- Datum: the middle of the support bar's end, x across, z up.
- This is the stiff back of a backrest on a walking trainer. It carries the cushion and the chest belt.
- Support bar: 33.8 mm square end behind the plate, with M6 threads at x = ±8, z = ±9.
- Cushion: flat back, 334 wide low down and 282 at the top, from z = -27 to 302, bonded on the front.
- Air pad: 260 wide, z = -112 to -32, bonded below the cushion.
- Chest belt: 4 mm thick, runs behind the plate, held by M4 thumb screws at x = ±150, z = 171.
- Waist belt: 4 mm thick, runs behind the plate from z = -142 to -23.
- Load: the user leans or pulls with 250 N at z = 170.
- Side arms leave 472 mm between them.
- Arm stops: with the backrest right back, each side arm is stopped at 45° open by its lock lever, whose rounded nose meets the plate's bare rear face at x = ±128, z = 28 to 40.
- Indoors, wiped clean. One in each machine, 100 a year.

Everything that mates with this part is flat, so it is a flat plate: 5052-H32, 6 mm thick, laser-cut and anodised black. It measures 340 x 428 mm, enough for cushion and air pad, and narrows to the top as the cushion does.

The four M6 screws are countersunk from the front, so that nothing stands up under the cushion. Their heads need 3.5 mm of depth, which 6 mm gives.

Six windows, the upper four 76 x 72 mm and the two lowest 56 x 72 mm, take out about 0.46 kg, and the cushion hides them all. They leave a web 124 mm wide above the bar. There 250 N x 153 mm = 38 N m, and the web's section modulus is 744 mm³: about 51 MPa, well under the alloy's yield of about 190. The two belt threads are tapped straight into the plate.

The two lowest windows are narrower because the arms' lock levers land beside them. At 76 mm wide they would reach x = ±138: each lever's nose would dip into its window, and the arm would stop only at about 47°, on the window's edge. They end at x = ±118, so the noses meet solid plate at x = ±128, 10 mm outside them, and the arms stop at 45°.

The model, in CadQuery:

```python
"""Back plate: x across, y up (the brief's z), z forward from the rear face, which lies on the support bar's end."""

import cadquery as cq

CLEAR = {3: 3.4, 4: 4.5, 5: 5.5, 6: 6.6, 8: 9, 10: 11}
SINK = {4: 9, 6: 13.5, 8: 18}  # countersinks for ISO 10642
BACK_SCREWS = [(y, z) for y in (-8, 8) for z in (-9, 9)]
BACK_W, BACK_BOTTOM, BACK_TOP, BACK_T = 340, -118, 310, 6
BELT_SCREWS = [(y, 171) for y in (-150, 150)]


def windows(points, width, height, radius):
    """Cutters for windows with rounded corners."""
    return (
        cq.Workplane("XY")
        .pushPoints(points)
        .rect(width, height)
        .extrude(BACK_T)
        .edges("|Z")
        .fillet(radius)
    )


half = BACK_W / 2
back = (
    cq.Workplane("XY")
    .polyline([(-half, BACK_BOTTOM), (half, BACK_BOTTOM), (half, 200), (half - 24, BACK_TOP), (24 - half, BACK_TOP), (-half, 200)])
    .close()
    .extrude(BACK_T)
)
back = back.edges("|Z").edges(">>Y[1]").fillet(200)
back = back.edges("|Z and <Y").fillet(25)
back = back.edges("|Z and >Y").fillet(20)

back = back.cut(cq.Workplane("XY").pushPoints(BELT_SCREWS).circle(4 / 2).extrude(BACK_T))
back = back.cut(windows([(side * 100, z) for side in (-1, 1) for z in (150, 245)], 76, 72, 15))  # windows under the cushion
back = back.cut(windows([(side * 90, 40) for side in (-1, 1)], 56, 72, 15))  # narrower, as the arms' lock levers land beside them

back = (
    back.faces(">Z")
    .workplane(origin=(0, 0, BACK_T))
    .pushPoints(BACK_SCREWS)
    .cskHole(CLEAR[6], SINK[6], 90)
)

result = back
```
